The switch box on a robot's teaching grip is open at the top, so that its switches can be wired. Close it.

- The box measures 54 x 76 mm outside. Its opening is 48 x 54 mm, with 3 mm walls on three sides and a solid strip 19 mm wide along one short side.
- Two M5 screws rise through that strip into the gun's holder, 10 mm from its outer edge and 40 mm apart. They hold the grip and carry the hand's force.
- The holder's underside is flat. It covers only the first 27 mm of the box, measured from the same edge.
- From there to 69 mm the spray gun lies over part of the box. Its underside is level with the holder's, so nothing may stand above the lid. The gun slides in from the far end.
- The switches have bare tags inside the box. Among them are the emergency stop and the enabling switch.
- Glaze mist and rinsing; 30 a year.

The grip's own screws already clamp the box against the holder, so a flat plate laid between them needs no fastening of its own. It has the box's outline, 54 x 76 mm, and two 5.5 mm holes for the M5 screws.

It must span the opening beyond the holder without sagging, and it must not creep under the clamped screws, as a plastic lid would. Aluminium 5052 at 2 mm does both and resists wet glaze uncoated. Flat laser-cut sheet also keeps the joint between grip and holder solid.

The weak point is the far end, where no screw presses the lid down. Laid dry, it would only rest on the wall there, which keeps out most of the mist but isn't a seal. Rinsing water could run in and bridge the tags of the emergency stop, so the lid is laid on a thin, unbroken bead of MS polymer sealant round the opening, which on the strip runs between the screws and the opening. Silicone won't do so near the gun, as traces of it leave craters in the sprayed coat. The gun is slid in before the grip's screws are tightened, so that the lid settles beneath it while the bead is soft. The bead then cures for a day before the first rinse. Whoever has to reach the switches later cuts it with a thin blade and lays a new one.

CAD program (OpenSCAD, mm):

```openscad
// Grip lid.
//
// The underside, z = 0, lies on the box, on a thin bead of MS polymer sealant
// round the opening. The outer edge beside the screws, from which the brief
// measures, is at y = 29.

$fn = 96;

eps = 0.01;

clear_m5 = 5.5;

holder_y = [26, 56];
grip_head = [54, 76, 28];
grip_screws = [[-20, 39], [20, 39]];
grip_lid_t = 2;

grip_near = holder_y[0] + 3;

length = grip_head[0];
width = grip_head[1];

// Holes through the lid, from points on its underside.
module drill(points, d, depth) {
    for (p = points)
        translate([p[0], p[1], -eps])
            cylinder(d = d, h = depth + 2 * eps);
}

difference() {
    translate([-length / 2, grip_near, 0])
        cube([length, width, grip_lid_t]);
    drill(grip_screws, clear_m5, grip_lid_t);
}
```
